Three power leads leave a motor's aluminium frame through a drilled hole. Something has to keep them off its edge for the life of the motor.

Datum: the frame's flat top, at the centre of the hole.
- Hole: 14 mm, through 6 mm of wall. Nothing may stand out below the wall.
- Leads: three, each 2.4 mm over the insulation, at up to 200 V.
- Above: a pedestal's floor, 1 mm over the frame. Its window for the leads is about 13 mm wide and lies over the hole, but ends 5.1 mm from the hole's centre on the side toward the motor's rear.
- Around: a foam gasket, cut out to 16.2 mm.
- Frame temperature: up to 100 °C.
- Fitted by hand from above, with no tool. 12,000 a year.

A moulded bush needs no work after the die, and PBT with 30 % glass, in its flame-retardant V0 grade, insulates, resists flame and bears 100 °C.

It is a sleeve with a flange. The sleeve is 13.84 mm across at the top and tapers by 0.2 mm, so it drops in by hand. It is 5.5 mm long and ends inside the wall. With a 1 mm wall its bore is close to 12 mm, and three 2.4 mm leads bundle to about 5.2 mm, so they pass freely.

The flange is 0.8 mm thick and 15.2 mm across. It fits under the pedestal's floor with 0.2 mm to spare and is wider than the window, so the pedestal keeps the bush in place without glue or a snap.

The edges that the leads touch, at the bottom and at the mouth, are rounded to 0.35 mm. The bush doesn't guard the leads from the pedestal, whose window ends 0.8 mm inside the bore. That edge is milled, so it must be rounded to 0.35 mm too before the pedestal is fitted.

The part in build123d (millimetres):

```python
"""Lead bush."""

from build123d import *

GASKET_GAP = 0.8
LEAD_HOLE_D = 14
BUSH_WALL, BUSH_L, BUSH_FLANGE_D = 1, 5.5, 15.2


def half_section(points):
    """A closed outline of (radius, z), to be revolved about z."""
    with BuildSketch(Plane.XZ) as section:
        with BuildLine():
            Polyline(*points, close=True)
        make_face()
    return section.sketch


r = LEAD_HOLE_D / 2 - 0.08
with BuildPart() as bush:
    revolve(half_section([(r - BUSH_WALL, GASKET_GAP), (BUSH_FLANGE_D / 2, GASKET_GAP), (BUSH_FLANGE_D / 2, 0), (r, 0), (r - 0.1, -BUSH_L), (r - BUSH_WALL - 0.1, -BUSH_L)]), Axis.Z)
    fillet(bush.edges().group_by(Axis.Z)[0] + bush.edges().group_by(Axis.Z)[-1].sort_by(SortBy.RADIUS)[:1], 0.35)

result = bush.part
```
